Join two lengths of lipped channel end to end, from the inside, to make the crossbar of a balcony solar bracket. The installer does it by hand, with one M8 bolt for each length.

Take the channel's front face as datum. The mouth is 13 mm wide between lips 2.5 mm thick. Behind the lips the track is 20 mm wide, and it keeps that width to 18 mm from the face. A plate lies over the mouth outside, with its two bolt holes 100 mm apart, evenly about the joint. The bolts come through it and end 13.4 mm behind the face.

Tightened to 10 N m, each bolt pulls about 6 kN, which must squeeze the lips and nothing else. The joint is outdoors, and it will be undone now and then. 10,000 a year.

The bolts need threads inside a channel where no spanner reaches, so the joining piece carries them itself. It is a T-shaped bar of 6061-T6, extruded, sawn to 150 mm, drilled, tapped, tumbled and anodised with its threads masked.

The body is 19.4 mm wide and 10 mm deep, with 0.3 mm of play a side in the track, so it slides in by hand yet keeps the halves in line. Its shoulders bear behind the lips. A 12.4 mm wide nose fills the mouth but stands only 2 mm high. It stays 0.5 mm short of the front face, so the plate outside presses on the lips and not on the nose.

The nose also lengthens the thread to 12 mm, 1.5 diameters, which suits a steel bolt in aluminium. Each half holds 75 mm of the bar, with its bolt 50 mm from the joint.

The part in OpenSCAD (millimetres):

```openscad
// Splice.

$fn = 96;

EDGE_R = 0.5; // all corners along the bar
RAIL_H = 24;
RAIL_WALL = 2;
RAIL_MOUTH = 13;
BAR_PLAY = 0.3; // a side
BAR_NOSE = 2; // stays short of the mouth's face
BAR_BODY = 10;
SPLICE_L = 150;
SPLICE_PITCH = 100;
M8 = 8;
SPLICE_HOLES = [-SPLICE_PITCH / 2, SPLICE_PITCH / 2];
eps = 0.01;

function mirrored(half) =
    concat(half, [for (i = [len(half) - 1 : -1 : 0]) [half[i][0], -half[i][1]]]);

TRACK = RAIL_H / 2 - RAIL_WALL;
BODY = TRACK - BAR_PLAY;
NOSE = RAIL_MOUTH / 2 - BAR_PLAY; // the shoulders that bear on the lips lie at y = 0
BAR_SECTION = mirrored([[BAR_BODY, BODY], [0, BODY], [0, NOSE], [-BAR_NOSE, NOSE]]);

// An extrusion along x, sawn at start and end.
module profile(corners, start, end) {
    translate([start, 0, 0])
        rotate([90, 0, 90])
            linear_extrude(end - start)
                offset(r = -EDGE_R) offset(delta = EDGE_R) // inner corners
                    offset(r = EDGE_R) offset(delta = -EDGE_R) // outer corners
                        polygon(corners);
}

length = SPLICE_L;
holes = SPLICE_HOLES;

module bar() {
    difference() {
        profile(BAR_SECTION, -length / 2, length / 2);
        for (x = holes)
            translate([x, -BAR_NOSE - eps, 0])
                rotate([-90, 0, 0])
                    cylinder(d = M8, h = BAR_NOSE + BAR_BODY + 2 * eps);
    }
}

bar();
```
